- An inductive switch has to see whether a gripper's jaw is closed. This part is its target and turns with the jaw, through 93 degrees.
- Datum: the pivot's axis, in the end face of a hub 8 mm across.
- Hub: M3 thread on the axis, with a washer 6 mm across. The fitter must be able to turn the part on the hub to set the switching point.
- Switch: on a bracket below the pivot, looking up. With the jaw closed it needs a level steel face 7.5 mm below the axis, centred under it, from 4 to 10 mm in front of the hub's face.
- Loads: its own inertia at 0.1 s a swing, and knocks from hands and tools.
- 1,200 a year, light dust.

A flat face under the pivot, carried by a flat face on the hub, makes an L from one strip of sheet. It must be magnetic steel, and a knock shouldn't leave it bent. So it is C45, 1.2 mm thick, laser cut, bent while soft, then spring tempered and nickel plated.

The upper leg is 8.5 mm wide at the axis, just wider than the hub, and gives the washer a full seat round a plain 3.2 mm hole. With no key, the flag turns on the hub until the screw is tightened. From 0.5 mm below the axis it tapers to 5 mm, which saves inertia.

The bend has an inside radius of 1.8 mm, the least that C45 bears. The lower leg is then flat from 3 mm in front of the hub and ends at 11 mm, so the switch sees a full face. Corners are rounded to 0.8 mm for the fitter's hands.

The model, in build123d:

```python
"""Switch flag. Origin: on the pivot, in the face that bears on the hub; the tip points to -y."""

from build123d import *

CLEARANCE_DRILL = {2.5: 2.7, 3: 3.2, 4: 4.3, 5: 5.5}
FLAG_T, FLAG_W, FLAG_TIP_W, FLAG_CORNER_R = 1.2, 8.5, 5, 0.8
FLAG_BEND_R = 1.8  # the least that C45 bears
FLAG_TOP, FLAG_SHOULDER, FLAG_DROP, FLAG_REACH = 3, 0.5, 7.5, 11
FLAG_THREAD = 3


def outline(corners):
    """A face through corners (x, y) or (x, y, radius)."""
    with BuildSketch() as flat:
        with BuildLine():
            Polyline(*[corner[:2] for corner in corners], close=True)
        make_face()
        for x, y, *radius in corners:
            if radius:
                fillet(flat.vertices().sort_by_distance((x, y, 0))[0], radius[0])
    return flat.sketch


def flag_outline(end):
    """The flag seen flat, with its tip carried on to so far under the pivot."""
    bend = FLAG_DROP - FLAG_T - FLAG_BEND_R
    side = [(FLAG_TIP_W / 2, -end, FLAG_CORNER_R), (FLAG_TIP_W / 2, -bend), (FLAG_W / 2, -FLAG_SHOULDER), (FLAG_W / 2, FLAG_TOP, FLAG_CORNER_R)]
    return outline(side + [(-x, *rest) for x, *rest in reversed(side)])


outside = FLAG_BEND_R + FLAG_T
with BuildPart() as flag:
    with BuildSketch(Plane.XZ):
        add(flag_outline(FLAG_REACH))
        Circle(CLEARANCE_DRILL[FLAG_THREAD] / 2, mode=Mode.SUBTRACT)
    extrude(amount=FLAG_T)
    split(bisect_by=Plane.XY.offset(outside - FLAG_DROP))
    with BuildSketch(Plane.YZ):
        with Locations((-outside, outside - FLAG_DROP)):
            Circle(outside)
            Circle(FLAG_BEND_R, mode=Mode.SUBTRACT)
            Rectangle(outside, outside, align=(Align.MIN, Align.MAX), mode=Mode.INTERSECT)
        with Locations((-outside, -FLAG_DROP)):
            Rectangle(FLAG_REACH - outside, FLAG_T, align=(Align.MAX, Align.MIN))
    extrude(amount=FLAG_TIP_W / 2, both=True)
    fillet(flag.edges().filter_by(Axis.Z).group_by(Axis.Y)[0], FLAG_CORNER_R)

result = flag.part
```
